This beam carries both front legs of a 33 kg unmanned helicopter and ties its two side frames together.

Datum: the middle of the beam's underside, with x sideways, y aft and z up. The frames are 3 mm plates with inner faces at x = ±86. Each has two 5.5 mm holes at y = ±13, z = 23. Their lower edges lie at z = 14, and the beam must pass beneath them.

The leg sockets bear against the underside, centred at x = ±108. Each has two M5 threads 24 mm apart, on a line that runs outward and forward at 45°.

In a hard landing one foot pushes up with 650 N at x = 240, y = -132. The beam must not stay bent. It lives outdoors behind covers. Twenty a year.

The foot stands well outboard and ahead, so the beam is bent and twisted at once. I mill it from 6061-T6 flat bar. At 20 a year a forging die would never pay.

Outside the frames it is a plain 44 x 12 mm section, which leaves 2 mm under the plates. At the frame the load bends it with 650 x 154 / 1,056 = 95 MPa and twists it with about 49 MPa. Beside the bolt holes that makes some 140 MPa, half of yield.

Inside the frames, lugs 14 mm thick and 30 mm high take M5 threads for the frame screws. Between them I pocket the bar to a channel with a 5 mm floor and 5 mm rims, 20 mm high. It sees about 92 N m there, or 101 MPa, so metal comes out where it is least needed.

The ends are rounded to 10 mm, 22 mm beyond the leg centres.

CAD program (build123d, mm):

```python
"""Front beam."""

from math import cos, radians, sin
from build123d import *

FRAME_W = 86
FRONT_LEG = (108, -72)
FRONT_SPLAY = 45
LEG_BOLT, BEAM_W, BEAM_T, BEAM_LUG = 12, 44, 12, 30
CUT = Mode.SUBTRACT


def polar(r, angle, z=0):
    return Vector(r * cos(radians(angle)), r * sin(radians(angle)), z)


def rod(start, end, d, mode=Mode.ADD):
    """A cylinder from one point to another."""
    way = Vector(end) - Vector(start)
    add(Solid.make_cylinder(d / 2, way.length, Plane(start, z_dir=way)), mode=mode)


def bore(start, end, d):
    rod(start, end, d, CUT)


def block(xs, ys, zs, r=0, mode=Mode.ADD):
    """A box between the given limits, its upright edges rounded to r."""
    (x0, x1), (y0, y1), (z0, z1) = sorted(xs), sorted(ys), sorted(zs)
    box = Solid.make_box(x1 - x0, y1 - y0, z1 - z0, Plane((x0, y0, z0)))
    add(box.fillet(r, box.edges().filter_by(Axis.Z)) if r else box, mode=mode)


def leg_bolts(splay):
    return [polar(d, splay) for d in (-LEG_BOLT, LEG_BOLT)]


half = FRONT_LEG[0] + 22
bolts = [Vector(side * (FRONT_LEG[0] + p.X), p.Y) for side in (-1, 1) for p in leg_bolts(-FRONT_SPLAY)]

with BuildPart() as beam:
    block((-half, half), (-BEAM_W / 2, BEAM_W / 2), (0, BEAM_T), 10 if half > FRAME_W else 0)
    block((-FRAME_W, FRAME_W), (-BEAM_W / 2, BEAM_W / 2), (0, BEAM_LUG))
    block((14 - FRAME_W, FRAME_W - 14), (5 - BEAM_W / 2, BEAM_W / 2 - 5), (5, BEAM_LUG), 7, CUT)
    block((14 - FRAME_W, FRAME_W - 14), (-BEAM_W, BEAM_W), (20, BEAM_LUG), mode=CUT)
    for side in (-1, 1):
        for y in (-13, 13):
            bore((side * FRAME_W, y, BEAM_LUG - 7), (side * (FRAME_W - 14), y, BEAM_LUG - 7), 5)
    for p in bolts:
        bore(p, p + Vector(0, 0, BEAM_T), 5.5)

result = beam.part
```
